Design the bearing block on which one side of a delivery robot's chassis rocks. Datum: the pivot's middle, 17 mm above the bottom plate.

**Neighbours**
- Rocker beam, 30 mm wide, on a 10 × 45 mm pin lying across the robot. It swings 7 degrees up and 4 down at its front. Its underside is 9 mm below the pivot axis, from 10 mm behind to 15 mm in front.
- Two flanged sintered bronze bushes: 12 mm outside, 7 mm long overall, flange 18 × 1 mm.
- Bottom plate, 5 mm thick: two M6 × 10 screws from below, 10 mm left and right of the datum; two 4 × 10 mm dowels, 10 mm in front and behind.
- The drive wheel's screw heads pass 24 mm outboard.

**Load:** 800 N vertically with shock, 150 N fore and aft. Up to 560 N of the 800 N comes from the drive wheel, whose middle runs 48 mm outboard of the datum; the rest comes from a caster in line with the beam. The dowels set the wheel's direction. Damp floor air. 600 a year.

Both bushes must share one line, square to the dowels. I therefore mill the fork from a solid bar of mild steel: the 12 mm seats are reamed in one pass before the gap is cut. A folded bracket would need its holes lined up after bending.

The gap is 32.2 mm: the 30 mm beam, two 1 mm flanges and 0.2 mm of play. At 45 mm overall, as long as the pin, each cheek is 6.4 mm thick and holds a bush's 6 mm barrel. The outer face clears the wheel's screw heads by 1.5 mm.

The base is 6 mm thick, enough for the 5 mm of M6 thread that comes through the plate. That leaves 2 mm under the beam, and about 0.8 mm at full swing.

The wheel's lever loads the bushes unequally. Their middles are 37.2 mm apart, so the outer one bears 800 / 2 + 560 × 48 / 37.2 = 1120 N. Its pressure is 1120 / (10 × 7) = 16 N/mm² in a shock. Sintered bronze bears about 20 N/mm² when it isn't sliding steadily, so the bush holds, but with little to spare. Zinc plating keeps rust off.

The model, in OpenSCAD:

```openscad
/*
Pivot fork.

The origin lies on the bottom plate's top, 17 mm below the pivot's middle; +x is forward. PLATE_Z and PIVOT_Z are heights above the floor.
*/

$fn = 96;

PLATE_Z = 33;
BASE_T = 5;
PLATE_TOP = PLATE_Z + BASE_T;
PIVOT_Z = 55;
CARRIER_W = 30;
LEAD_IN = 0.5;
BUSH_D = 12;
BUSH_FLANGE = [18, 1];
FORK = [30, 45, 30];
FORK_BASE = 6;
FORK_PITCH = 20;
DOWEL = [4, 10];
FORK_GAP = CARRIER_W + 2 * BUSH_FLANGE[1] + 0.2;
FORK_SCREWS = [for (k = [1, -1]) [0, k * FORK_PITCH / 2]];
FORK_DOWELS = [for (k = [1, -1]) [k * FORK_PITCH / 2, 0]];
eps = 0.01;

// The gap between the cheeks, with a lead-in at its mouth
module gap() {
    w = FORK_GAP / 2;
    rotate([90, 0, 90])
        linear_extrude(FORK[0] + 2 * eps, center = true)
            polygon([
                [-w, FORK_BASE],
                [w, FORK_BASE],
                [w, FORK[2] - LEAD_IN],
                [w + LEAD_IN + eps, FORK[2] + eps],
                [-w - LEAD_IN - eps, FORK[2] + eps],
                [-w, FORK[2] - LEAD_IN]
            ]);
}

module base_holes(points, d) {
    for (p = points)
        translate([p[0], p[1], -eps])
            cylinder(d = d, h = FORK_BASE + 2 * eps);
}

module fork() {
    difference() {
        translate([-FORK[0] / 2, -FORK[1] / 2, 0])
            cube(FORK);
        gap();
        translate([0, 0, PIVOT_Z - PLATE_TOP])
            rotate([90, 0, 0])
                cylinder(d = BUSH_D, h = FORK[1] + 2 * eps, center = true);
        base_holes(FORK_SCREWS, 6);
        base_holes(FORK_DOWELS, DOWEL[0]);
    }
}

fork();
```
